Steam at 1 bar and 120 C has to get from a toy boiler to its engine, which takes 1.15 cm³ a turn at 1,000 rpm through a 1.4 mm port. Taking the top of the boiler's barrel as datum, the pipe starts in a 3.6 mm hole there, where it may reach 5 mm down into the steam, and ends in a 3.6 mm socket, 2.5 mm deep, that opens upward 68.75 mm in front and 61 mm below, in the same upright plane. Between them are the 44.45 mm barrel and a hot firebox wall, whose outer face is 28.75 mm in front and whose top is 18.7 mm below the datum; a plate stands behind the socket, as high as its mouth. It is joined to both by hand soldering, 1,000 times a year.

Copper tube of 3.5 mm with a 0.5 mm wall bends easily and takes silver solder. Its 2.5 mm bore has 4.9 mm² against the port's 1.5 mm², so the pipe does not throttle the engine.

It reaches 4 mm into the barrel, rises, and turns over in an arch of 18 mm radius. It then comes down leaning 6 degrees outward, which leaves about 8 mm to the top edge of the firebox wall. Some 51 mm below the datum it runs forward over the plate and drops straight into the socket.

The two lower bends have a radius of 7 mm, twice the diameter, so that the tube does not flatten. Between them about 14 mm stays straight for the bender's clamp.

CAD program (FreeCAD, mm):

```python
"""Steam pipe."""

import FreeCAD as App
import Part
from FreeCAD import Vector
from math import cos, radians, sin, tan

IN = 25.4
BOILER_D = 1.75 * IN
BOILER_Y = 29
BOILER_Z = 75
BOILER_TOP = BOILER_Z + BOILER_D / 2
FACE_Y = -43
PIVOT_Z = 31
RISE = 6
BLOCK_T = 6.5
BLOCK_H = 13
PORT_ARM = 13
SOCKET_DEPTH = 2.5
PIPE_D, PIPE_RISER, PIPE_ARCH, PIPE_LEAN = 3.5, 2, 18, 6
PIPE_BEND, PIPE_LOW = 7, 46  # the low run leaves a straight end for the bender's clamp
PIPE_IN, TUBE_WALL = 4, 0.5
PIPE_Y = FACE_Y + BLOCK_T / 2
SOCKET_Z = BLOCK_H / 2 / cos(radians(RISE)) - PORT_ARM * tan(radians(RISE))  # the socket's mouth, above the pivot


def bend(y, z, radius, start, end):
    """An arc in the YZ plane about (y, z), between two angles in degrees from +Y."""
    points = [
        Vector(0, y + radius * cos(radians(a)), z + radius * sin(radians(a)))
        for a in (start, (start + end) / 2, end)
    ]
    return Part.Arc(*points).toShape()


def pipe_path():
    """From the boiler's top over an arch, down the firebox, and forward into the port block."""
    low, block = PIPE_LOW - BOILER_TOP, PIPE_Y - BOILER_Y
    lean = radians(PIPE_LEAN)
    arch_y = -PIPE_ARCH - PIPE_ARCH * cos(lean)
    arch_z = PIPE_RISER + PIPE_ARCH * sin(lean)
    knee = arch_y - (arch_z - low) * tan(lean)
    setback = PIPE_BEND * tan(radians(90 - PIPE_LEAN) / 2)  # from the knee's corner to its bend's ends
    return Part.Wire([
        Part.LineSegment(Vector(0, 0, -PIPE_IN), Vector(0, 0, PIPE_RISER)).toShape(),
        bend(-PIPE_ARCH, PIPE_RISER, PIPE_ARCH, 0, 180 - PIPE_LEAN),
        Part.LineSegment(
            Vector(0, arch_y, arch_z),
            Vector(0, knee + setback * sin(lean), low + setback * cos(lean)),
        ).toShape(),
        bend(knee - setback, low + PIPE_BEND, PIPE_BEND, -PIPE_LEAN, -90),
        Part.LineSegment(Vector(0, knee - setback, low), Vector(0, block + PIPE_BEND, low)).toShape(),
        bend(block + PIPE_BEND, low - PIPE_BEND, PIPE_BEND, 90, 180),
        Part.LineSegment(
            Vector(0, block, low - PIPE_BEND),
            Vector(0, block, PIVOT_Z + SOCKET_Z - SOCKET_DEPTH - BOILER_TOP),
        ).toShape(),
    ])


def rod(radius):
    """A solid round bar along the pipe's path."""
    profile = Part.Wire([Part.Circle(Vector(0, 0, -PIPE_IN), Vector(0, 0, 1), radius).toShape()])
    return pipe_path().makePipeShell([profile], True, False)


result = rod(PIPE_D / 2).cut(rod(PIPE_D / 2 - TUBE_WALL))
Part.show(result)
```
